Back of a swimming bath toy, 100,000 a year. x runs across, y aft from the shoulder axis, z up from the floor.

- It closes a belly at z = 25, about 63 mm wide, from y = -24 to 45. A lip on the belly stands 0.8 mm up inside the joint.
- A brown insert comes in from below and shows as eight plates. They follow a ball of 41 mm radius centred at y = 13.5, z = 3.5. The web joining them lies 1.13 mm under the ball, with 2.25 mm holes at (±12.2, 27.2) and (±10, -0.3). The holes run on through bosses 4.6 mm across, which end 4.4 mm under the ball.
- 2.3 mm screws rise at (±8.4, -19.1) and (±8, 43), from faces at z = 17.
- A neck of 8 x 6.6 mm passes the joint in front, with a flange behind it.
- The tail is 31 mm wide and ends at y = 49.5. There the belly's wall stops at z = 13, where a collar 10 mm across with flats sits. The winding knob turns 0.2 mm behind the collar. Foot roots fill both corners up to z = 17.
- A press of 136 N on top; the insert is propped from below.
- Warm, soapy water.

The back has to show eight plates of another colour and pass a 136 N press on. It is ABS, injection moulded and parted on the joint at z = 25. The plates show through eight windows, which the core shuts off.

The ribs between the windows are 1.1 mm thick, so they rest on the insert's web 1.13 mm down, and the press goes into the propped insert. Four studs under the ribs pass through the insert's holes and are staked to heads of 3.2 mm. The program draws them staked; the mould must be cut from the form with `staked` set to False, whose plain tails stand 1.8 mm out of the insert's bosses.

The rim wall is 1.4 mm at the joint and about 2.2 mm where it arches over in front, with a rolled bead round the plates. At the tail a hood reaches down to z = 13, so shell and belly close round the collar, and its flats keep it from turning. Its plug is straight, so it is the knob that keeps it from sliding out aft; it needs no fastener. The screw bosses are 4.6 mm across at z = 17, with tapered pilots in which the 2.3 mm screws form their own thread. A pocket behind the throat traps the neck's flange.

The part in build123d (millimetres):

```python
"""Shell."""

import math
from functools import cache
from itertools import accumulate
from build123d import *

AXIS_Z = 13  # height of the collar, knob, shoulders and feet
SEAM_Z = 25  # between belly and shell
DRAFT = 1
RIB_DRAFT = 0.5
BOSS_DRAFT, HOLE_DRAFT = 1.2, 0.7
PLAY = 0.1
RIM = [((0, -24.4), (0, -14.2)), ((4.5, -24.4), (3.7, -14.6)), ((9, -24.1), (7.3, -15.8)), ((13, -22.4), (10.8, -16.5)),
       ((16.7, -19.3), (14.4, -15.1)), ((20.5, -14.5), (18.2, -11.6)), ((24, -8.7), (22.1, -6.9)), ((27.5, -2.2), (25.8, -1)),
       ((30.3, 4.5), (28.7, 5.1)), ((31.8, 11), (30.3, 11.3)), ((32, 17.5), (30.5, 17.5)), ((31, 24), (29.5, 23.6)),
       ((28.9, 30), (27.4, 29.3)), ((25.8, 35.6), (24.4, 34.5)), ((22.8, 40.2), (21.5, 38.1)), ((19.8, 43.5), (18.6, 39.8)),
       ((15.6, 45.5), (14.6, 39.8)), ((10.5, 44.4), (10, 39.6)), ((5, 44.6), (5, 39.5)), ((0, 45), (0, 39.5))]
RIM_WALL = 1.4
BEAD_HIGH, BEAD_R, BEAD_DEEP = 1.3, 0.6, 0.9  # the rim's rolled edge, above and below the dome
DOME_Y, DOME_Z, DOME_R = 13.5, 3.5, 41  # centre and radius of the dome
OVAL_Y, OVAL_X_R, OVAL_Y_R, OVAL_RIB = 14.4, 13.6, 16.6, 3
RIBS = [((0, 32.5), 90, 2.4), ((11.5, 27), 26, 2.6), ((15, 11.5), -19.5, 2.8), ((10, -0.1), -61, 2.8)]  # start, heading, width
RIB_THICK, WINDOW_R = 1.1, 1.5
STUDS = [(12.2, 27.2), (10, -0.3)]  # under the joints of the ribs
STUD_D = 2
STUD_HEAD_D = 3.2
STUD_HEAD_H = 0.7
STUD_GRIP = 4.4
TAIL_HALF, TAIL_Y, TAIL_R, LEDGE_Z, LEDGE_R = 15.5, 49.5, 2, 28.6, 1.6
HOOD_Y, HOOD_WALL = 40.6, 1.6  # behind this line the shell reaches down to the axis
STOP_X, STOP_W, STOP_OUT, STOP_LOW = 11.6, 2, 3.2, 18.5  # the small post beside the knob
SCREWS = [(8.4, -19.1), (8, 43)]
PILOT_D = 1.8
PILOT_TOP = 28
BOSS_D = 4.6
BOSS_Z = 17
THROAT_Y, THROAT_HALF, THROAT_HIGH = -24.8, 8.5, 6.2
NECK_HALF = 4
NECK_HIGH = 3.3
NECK_FLANGE = 1.2
NECK_FLANGE_Y = -23.1
ROOT_X = 11.6
ROOT_LOW = 2.2
ROOT_HIGH = BOSS_Z - AXIS_Z
SPIGOT_D = 10
SPIGOT_FLATS = 9
LEAD_IN = 0.3


def slope(degrees):
    return math.tan(math.radians(degrees))


def polar(radius, degrees):
    return radius * math.cos(math.radians(degrees)), radius * math.sin(math.radians(degrees))


def paired(places):
    """Each place and its mirror image."""
    return [(side * x, y) for x, y in places for side in (1, -1)]


def all_round(half):
    """A whole outline from its right half, anticlockwise from the tail."""
    return [Vector(-x, y) for x, y in half[:0:-1]] + [Vector(x, y) for x, y in half[:-1]]


def knots(points):
    return [0, *accumulate((b - a).length for a, b in zip(points, points[1:] + points[:1]))]


def ring(points, steps=None):
    """A smooth closed curve through the points."""
    return Wire([Edge.make_spline(points, periodic=True, parameters=steps or knots(points))])


def inset(points, distance):
    """An anticlockwise outline, moved inward."""
    moved = []
    for before, here, after in zip(points[-1:] + points[:-1], points, points[1:] + points[:1]):
        way = ((here - before).normalized() + (after - here).normalized()).normalized()
        moved.append(here + Vector(-way.Y, way.X) * distance)
    return moved


def level(points, z):
    return [Vector(p.X, p.Y, z) for p in points]


def oval(degrees, fullness):
    """A point of a unit oval: fullness 2 is a circle, more is squarer."""
    c, s = polar(1, degrees)
    size = (abs(c) ** fullness + abs(s) ** fullness) ** (1 / fullness)
    return c / size, s / size


def skin(rings, steps):
    return Shell.make_loft([Vertex(r) if isinstance(r, Vector) else ring(r, steps) for r in rings]).faces()


def closed(faces):
    return Solid(Shell(faces)).fix()


def hoop(strips, steps):
    """A solid ring whose strips of skin run from its outer foot round to its inner foot."""
    foot = Face(ring(strips[0][0], steps), [ring(strips[-1][-1], steps)])
    return closed([foot, *(face for strip in strips for face in skin(strip, steps))])


def wall_round(points, z0, z1, draft=0.0):
    """The solid inside an outline, which shrinks with the draft from z0 to z1."""
    steps = knots(points)
    return Solid.make_loft([ring(level(points, z0), steps), ring(level(inset(points, abs(z1 - z0) * slope(draft)), z1), steps)], True)


def post(x, y, z0, z1, d, draft=RIB_DRAFT):
    """A round post that is d across at z1, and thicker toward z0."""
    return Solid.make_cone(d / 2 + abs(z1 - z0) * slope(draft), d / 2, abs(z1 - z0), Plane((x, y, z0), z_dir=(0, 0, z1 - z0)))


def socket(x, y, z0, z1, d, draft=RIB_DRAFT):
    """A hole that is d across at z1, with a lead-in at its mouth z0."""
    mouth = d + 2 * abs(z1 - z0) * slope(draft)
    hole = post(x, y, z0, z1, d, draft) if draft else rod((x, y, z0), (0, 0, z1 - z0), d, abs(z1 - z0))
    return hole.fuse(post(x, y, z0, z0 + math.copysign(LEAD_IN + 0.1, z1 - z0), mouth - 0.2, 45))


def rod(start, way, d, length):
    return Solid.make_cylinder(d / 2, length, Plane(start, z_dir=way))


def slab(x0, x1, y0, y1, z0, z1, draft=0.0):
    """A block of these sizes at z0, which shrinks with the draft toward z1."""
    shrink = 2 * abs(z1 - z0) * slope(draft)
    ends = [Wire.make_rect(abs(x1 - x0) - less, abs(y1 - y0) - less, Plane.XY.offset(z)).translate(((x0 + x1) / 2, (y0 + y1) / 2, 0))
            for z, less in ((z0, 0), (z1, shrink))]
    corners = [[w.edges()[k] @ 0 for k in range(4)] for w in ends]
    sides = [Face(Wire.make_polygon([corners[0][k - 1], corners[0][k], corners[1][k], corners[1][k - 1]])) for k in range(4)]
    return closed([*sides, *map(Face, ends)])


OUTLINE = all_round([edge for edge, _ in RIM])
FIELD = all_round([field for _, field in RIM])


def dome_z(x, y):
    return DOME_Z + math.sqrt(DOME_R ** 2 - x ** 2 - (y - DOME_Y) ** 2)


def dome(deep):
    """The ball whose surface lies so deep under the top of the ribs."""
    return Solid.make_sphere(DOME_R - deep, Plane((0, DOME_Y, DOME_Z), x_dir=(0, 0, -1), z_dir=(0, 1, 0)))


def rim_strip(foot_inset, top_inset, top_high):
    """Rings of the rim from the seam up to a line beside the field, which lies top_high over the dome."""
    rings = []
    for k in range(8):
        out, up = oval(90 * k / 7, 2.4)
        points = []
        for foot, top, edge in zip(inset(OUTLINE, foot_inset), inset(FIELD, -top_inset), FIELD):
            high, run = dome_z(edge.X, edge.Y) + top_high - SEAM_Z, top - foot
            lean = min(high * slope(2) / run.length, 0.7)
            points.append(foot + run * (lean * up + (1 - lean) * (1 - out)) + Vector(0, 0, SEAM_Z + high * up))
        rings.append(points)
    return rings


def field_ring(out, high):
    return [p + Vector(0, 0, dome_z(edge.X, edge.Y) + high) for p, edge in zip(inset(FIELD, -out), FIELD)]


@cache
def rim():
    bead = [field_ring(BEAD_R - c, BEAD_HIGH - BEAD_R + s) for c, s in (polar(BEAD_R, a) for a in (90, 60, 30, 0))]
    face = [bead[-1], field_ring(0, -BEAD_DEEP)]
    return hoop([rim_strip(0, BEAD_R, BEAD_HIGH), bead, face, rim_strip(RIM_WALL, 0, -BEAD_DEEP)[::-1]], knots(OUTLINE))


@cache
def under_rim():
    """The room under the rim, to the middle of its wall."""
    middle = rim_strip(RIM_WALL / 2, BEAD_R / 2, 0)
    return hoop([middle, [middle[-1], level(inset(FIELD, 0.6), SEAM_Z)]], knots(OUTLINE))


def fields(gap, outline):
    """The eight fields between the ribs, gap smaller all round, as far as the outline."""
    with BuildSketch() as sketch:
        add(Face(ring(outline)))
        with Locations((0, OVAL_Y)):
            Ellipse(OVAL_Y_R + OVAL_RIB + gap, OVAL_X_R + OVAL_RIB + gap, rotation=90, mode=Mode.SUBTRACT)
        for (x, y), heading, width in RIBS:
            for side in (1, -1) if x else (1,):
                with Locations(Location((side * x, y), 90 + side * (heading - 90))):
                    Rectangle(30, width + 2 * gap, align=(Align.MIN, Align.CENTER), mode=Mode.SUBTRACT)
        near = [v for v in sketch.vertices() if math.hypot(v.X / (OVAL_X_R + OVAL_RIB + gap), (v.Y - OVAL_Y) / (OVAL_Y_R + OVAL_RIB + gap)) < 1.001]
        corners = [v for v in near if any(e.geom_type == GeomType.LINE and v in e.vertices() for e in sketch.edges())]
        fillet(corners, max(WINDOW_R - gap, 0.6))
        with Locations((0, OVAL_Y)):
            Ellipse(OVAL_X_R - gap, OVAL_Y_R - gap)
    return sketch.sketch


def neck(play, y0, y1, z, grown=0.0):
    """The neck, a rounded rectangle in section, which the seam keeps from turning."""
    with BuildPart() as part:
        with BuildSketch(Plane((0, y0, z), x_dir=(1, 0, 0), z_dir=(0, 1, 0))):
            RectangleRounded(2 * (NECK_HALF + play + grown), 2 * (NECK_HIGH + play + grown), NECK_HIGH - 1 + play + grown)
        extrude(amount=y1 - y0)
    return part.part


def spigot(play):
    with BuildSketch() as sketch:
        Circle(SPIGOT_D / 2 + play)
        Rectangle(SPIGOT_FLATS + 2 * play, 2 * SPIGOT_D, mode=Mode.INTERSECT)
    return sketch.sketch


@cache
def seats(front):
    """The openings in the seam for the neck, the collar and the two feet, whose openings begin at front."""
    with BuildPart() as collar:
        with BuildSketch(Plane((0, TAIL_Y - 2.2, AXIS_Z), x_dir=(1, 0, 0), z_dir=(0, 1, 0))):
            add(spigot(PLAY / 2))
        extrude(amount=30)
    roots = [slab(side * (ROOT_X - PLAY / 2), side * 60, front, 60, AXIS_Z - ROOT_LOW, AXIS_Z + ROOT_HIGH) for side in (1, -1)]
    return [neck(PLAY / 2, -50, NECK_FLANGE_Y + 0.5, SEAM_Z), collar.part, *roots]


def flange_room(side):
    """The pocket behind the throat, on whose face the neck's flange bears."""
    room = neck(2 * PLAY, NECK_FLANGE_Y - 0.3, NECK_FLANGE_Y + 4, SEAM_Z, NECK_FLANGE)
    return room.intersect(slab(-9, 9, NECK_FLANGE_Y - PLAY, -10, SEAM_Z - side * 2, SEAM_Z + side * 8, DRAFT))


def tail_plan(less, front):
    with BuildSketch() as sketch:
        with Locations((0, front)):
            Rectangle(2 * (TAIL_HALF - less), TAIL_Y - less - front, align=(Align.CENTER, Align.MIN))
        fillet(sketch.vertices().group_by(Axis.Y)[-1], max(TAIL_R - less, 0.6))
    return sketch.sketch


def ledge(less):
    with BuildPart() as part:
        with BuildSketch(Plane.XY.offset(SEAM_Z)):
            add(tail_plan(less, HOOD_Y + 0.5))
        extrude(amount=LEDGE_Z - less - SEAM_Z)
        if not less:
            fillet(part.edges().group_by(Axis.Z)[-1].sort_by(Axis.Y)[1:], LEDGE_R)
    return part.part


def hood():
    """The tail's wall under the ledge, which grows thinner toward its lower edge."""
    with BuildPart() as part:
        with BuildSketch(Plane.XY.offset(SEAM_Z)):
            add(tail_plan(0, HOOD_Y))
            add(tail_plan(HOOD_WALL, HOOD_Y - 1), mode=Mode.SUBTRACT)
        extrude(amount=AXIS_Z - SEAM_Z, taper=DRAFT)
    return part.part


def throat(side):
    """The short collar against which the head lies: side 1 on the shell, -1 on the belly."""
    with BuildPart() as part:
        with BuildSketch(Plane((0, THROAT_Y, SEAM_Z), x_dir=(1, 0, 0), z_dir=(0, 1, 0))):
            Ellipse(THROAT_HALF, THROAT_HIGH)
        extrude(amount=5)
        add(slab(-12, 12, THROAT_Y + 0.02, THROAT_Y + 4.6, SEAM_Z, SEAM_Z + side * 8, DRAFT), mode=Mode.INTERSECT)
    return part.part


def stud_seat_z(x, y):
    return dome_z(x, y) - STUD_GRIP


def stud(x, y, staked):
    """A stud under the ribs, with its head, or with the tail of which the head is formed."""
    seat = stud_seat_z(x, y)
    tail = 0 if staked else STUD_HEAD_H * (STUD_HEAD_D / STUD_D) ** 2 * 1.025
    with BuildPart() as part:
        add(post(x, y, seat + 8, seat - tail, STUD_D - 2 * tail * slope(HOLE_DRAFT), HOLE_DRAFT))
        add(dome(RIB_THICK / 2), mode=Mode.INTERSECT)
        if staked:
            add(rod((x, y, seat), (0, 0, -1), STUD_HEAD_D, STUD_HEAD_H))
    return part.part


staked = True  # as assembled; False gives the part as moulded

with BuildPart() as ribs:
    add(dome(0))
    add(dome(RIB_THICK), mode=Mode.SUBTRACT)
    add(wall_round(inset(FIELD, -BEAD_R), SEAM_Z, 50), mode=Mode.INTERSECT)
    extrude(fields(0, inset(FIELD, -3)), 50, dir=(0, 0, 1), mode=Mode.SUBTRACT)
with BuildPart() as bosses:
    add([post(x, y, 45, BOSS_Z, BOSS_D, BOSS_DRAFT) for x, y in paired(SCREWS)])
    add(under_rim().fuse(slab(-13, 13, -30, 50, 0, SEAM_Z + 0.5), slab(-13, 13, 30, 50, SEAM_Z, LEDGE_Z - HOOD_WALL / 2)), mode=Mode.INTERSECT)
with BuildPart() as inner:  # the roots of the hood
    add([slab(side * (TAIL_HALF - HOOD_WALL), side * TAIL_HALF, HOOD_Y, TAIL_Y - 3, SEAM_Z, 37, -DRAFT) for side in (1, -1)])
    add(under_rim(), mode=Mode.INTERSECT)
with BuildPart() as shell:
    add(ledge(0))
    add(under_rim(), mode=Mode.SUBTRACT)
    add(rim())
    add(ledge(HOOD_WALL), mode=Mode.SUBTRACT)
    add(ribs.part)
    add(inner.part)
    add(hood())
    add(throat(1).cut(under_rim()))
    add(bosses.part)
    for z in (STOP_LOW, SEAM_Z + 1.2):
        add(slab(STOP_X - STOP_W / 2, STOP_X + STOP_W / 2, TAIL_Y - 1, TAIL_Y + STOP_OUT, SEAM_Z, z, DRAFT))
    add([*seats(HOOD_Y - 1), *flange_room(1)], mode=Mode.SUBTRACT)
    add([socket(x, y, BOSS_Z, PILOT_TOP, PILOT_D - 0.15, HOLE_DRAFT) for x, y in paired(SCREWS)], mode=Mode.SUBTRACT)
    add([stud(x, y, staked) for x, y in paired(STUDS)])

result = shell.part
```
